A reception robot's lidar looks out through a slot that runs round its base. This part closes off the view into the machine behind it. Heights are from the floor, positions from the midpoint between the wheels, front negative.

- The slot is open from 158 to 182 mm.
- Below: a tub whose top edge, at 158 mm, is about 534 mm wide and reaches 271 mm forward and 289 mm back.
- Above: a steel deck with its underside at 195 mm.
- The lidar, 76 mm across, stands at (0, -190) and rises through this part. It must see at least 270°.
- Four posts, 19 mm across flats, at (±80, -35) and (±80, 145), and the cables between them, pass up to the deck.
- Two M4 threads at (±160, 90), level with the tub's edge.
- Dark and matt, so that it doesn't show. 120 a year.

Two surfaces close the slot: a shelf on the tub's edge, and an upright drum round posts and cables. Formed as one sheet, they leave no joint to line up.

The drum decides what the lidar sees. The posts reach about 131 mm from their common centre at y = 55, so a radius of 150 mm encloses them. Seen from the lidar, 245 mm away, the drum hides 2 × asin(149 / 245) = 75° and leaves 285°.

Black ABS, 2 mm thick, is enough for a part that carries nothing. The drum has 5° of draft and a 6 mm radius at its foot, which helps the sheet to draw. It ends at 193 mm, 2 mm under the deck, so the two don't rub.

The router then opens the drum's top and cuts the outline, about 0.9 mm inside the tub's, an 80 mm hole for the lidar and two 5.5 mm screw holes. Their play takes up the formed sheet's tolerance.

CAD program (CadQuery, mm):

```python
"""Slot liner."""

import math
import cadquery as cq

SIDES = (-1, 1)  # the robot faces -y: its right, then its left
CLEAR = {3: 3.4, 4: 4.5, 5: 5.5, 6: 6.6, 8: 9}  # clearance holes for metric screws
BOND = 0.15  # gap between the tub's edge and the shelf, which is screwed down and not glued
TUB = [(10, 279, 283, 302, 2.6, 2.15), (80, 276, 280, 298, 2.6, 2.15), (142, 273, 277, 295, 2.6, 2.15), (153, 271, 275, 293, 2.6, 2.15),
       (160, 265, 269, 287, 2.6, 2.15), (168, 254, 258, 276, 2.6, 2.15), (176, 242, 246, 264, 2.6, 2.15)]
TUB_Z = (34, 158)
LINER_T, LINER_R, LINER_Y, LINER_TOP = 2, 150, 55, 193  # the drum behind the lidar slot
ROCKER_X = 160
SPRING_Y = 90
SPRING_POSTS = [(side * ROCKER_X, SPRING_Y) for side in SIDES]
LIDAR_Y = -190
LIDAR_D = 76
LIDAR_HOLE = LIDAR_D + 4


class Skin:
    """A smooth skin through rows of level sections, and the outlines that lie a given depth inside it."""

    def __init__(self, rows):
        self.rows = sorted((*row, 0, 0)[:8] for row in rows)
        pairs = list(zip(self.rows, self.rows[1:]))
        steps = [math.hypot(b[0] - a[0], max(abs(v - u) for u, v in zip(a[1:4], b[1:4]))) for a, b in pairs]
        rates = [[(v - u) / h for u, v in zip(a, b)] for (a, b), h in zip(pairs, steps)]
        self.slopes, self.run = [rates[0], *rates], [sum(steps[:k]) for k in range(len(steps) + 1)]
        for _ in range(30):  # settles to a cubic spline, whose curvature has no steps
            for k, (h, g) in enumerate(zip(steps, steps[1:])):
                self.slopes[k + 1] = [((3 * p - a) * g + (3 * q - b) * h) / (2 * (h + g)) for p, q, a, b in zip(rates[k], rates[k + 1], self.slopes[k], self.slopes[k + 2])]
            for end, near in ((0, 1), (-1, -2)):
                self.slopes[end] = [2 * p - a for p, a in zip(rates[end], self.slopes[near])]

    def on(self, s, turn):
        k = min(max(sum(start <= s for start in self.run) - 1, 0), len(self.rows) - 2)
        h = self.run[k + 1] - self.run[k]
        t = (s - self.run[k]) / h
        wa, wp, wb, wq = (1 + 2 * t) * (1 - t) ** 2, t * (1 - t) ** 2 * h, t * t * (3 - 2 * t), t * t * (t - 1) * h
        z, half, front, rear, full_front, full_rear, y, x = (wa * a + wp * p + wb * b + wq * q for a, b, p, q in zip(*self.rows[k:k + 2], *self.slopes[k:k + 2]))
        across, ahead = math.sin(math.radians(turn)), math.cos(math.radians(turn))
        deep, n = (front, full_front) if ahead > 0 else (rear, full_rear)
        r = (abs(across) ** n + abs(ahead) ** n) ** (-1 / n)
        return x + half * across * r, y - deep * ahead * r, z

    def facing(self, s, turn):
        u, v = ([b - a for a, b in zip(self.on(s - e, turn - f), self.on(s + e, turn + f))] for e, f in ((0, 0.01), (0.01, 0)))
        n = (u[1] * v[2] - u[2] * v[1], u[2] * v[0] - u[0] * v[2], u[0] * v[1] - u[1] * v[0])
        return tuple(c / math.hypot(*n) for c in n)

    def point(self, s, turn, depth=0):
        return tuple(p - depth * n for p, n in zip(self.on(s, turn), self.facing(s, turn))) if depth else self.on(s, turn)

    def station(self, z, turn, depth=0):
        """How far up the rows the skin reaches the height z."""
        low, high = 0, self.run[-1]
        below, above = (self.point(s, turn, depth)[2] - z for s in (low, high))
        if below >= 0 or above <= 0:
            return low if below >= 0 else high
        while True:
            s = (low * above - high * below) / (above - below)
            miss = self.point(s, turn, depth)[2] - z
            if abs(miss) < 0.002:
                return s
            low, below, high, above = (s, miss, high, above * 0.8) if miss < 0 else (low, below * 0.8, s, miss)

    def level(self, z, turn, depth=0):
        return self.point(self.station(z, turn, depth), turn, depth)[:2]

    def ring(self, z, depth=0, around=48):
        return [self.level(z, 180 + 360 * k / around, depth) for k in range(around)]


tub_skin = Skin(TUB)

LINER_Z = TUB_Z[1] + BOND


def liner_drum(depth=0):
    """The drum down to the floor of the slot, with a round foot and 5 degrees of draft."""
    floor, foot = LINER_Z + LINER_T - depth, 6 + depth
    lean = math.radians(5)
    centre = (LINER_R + 6, floor + foot)
    toe, heel = (centre[0], floor), (centre[0] - foot * math.cos(lean), centre[1] - foot * math.sin(lean))
    halfway = (lean + math.pi / 2) / 2
    instep = (centre[0] - foot * math.cos(halfway), centre[1] - foot * math.sin(halfway))
    top = (heel[0] - (LINER_TOP - heel[1]) * math.tan(lean), LINER_TOP)
    return (
        cq.Workplane("XZ")
        .moveTo(*toe)
        .threePointArc(instep, heel)
        .lineTo(*top)
        .lineTo(0, top[1])
        .lineTo(0, floor - 1)
        .lineTo(toe[0], floor - 1)
        .close()
        .revolve(360, (0, 0, 0), (0, 1, 0))
        .translate((0, LINER_Y, 0))
    )


outline = tub_skin.ring(TUB_Z[1], 0.6)
shelf = (
    cq.Workplane("XY", origin=(0, 0, LINER_Z))
    .spline(outline, periodic=True, parameters=list(range(len(outline) + 1)), makeWire=True)
    .pushPoints([(0, LIDAR_Y)])
    .circle(LIDAR_HOLE / 2)
    .pushPoints(SPRING_POSTS)
    .circle(CLEAR[5] / 2)
    .extrude(LINER_T)
)

result = shelf.union(liner_drum()).cut(liner_drum(LINER_T))
```
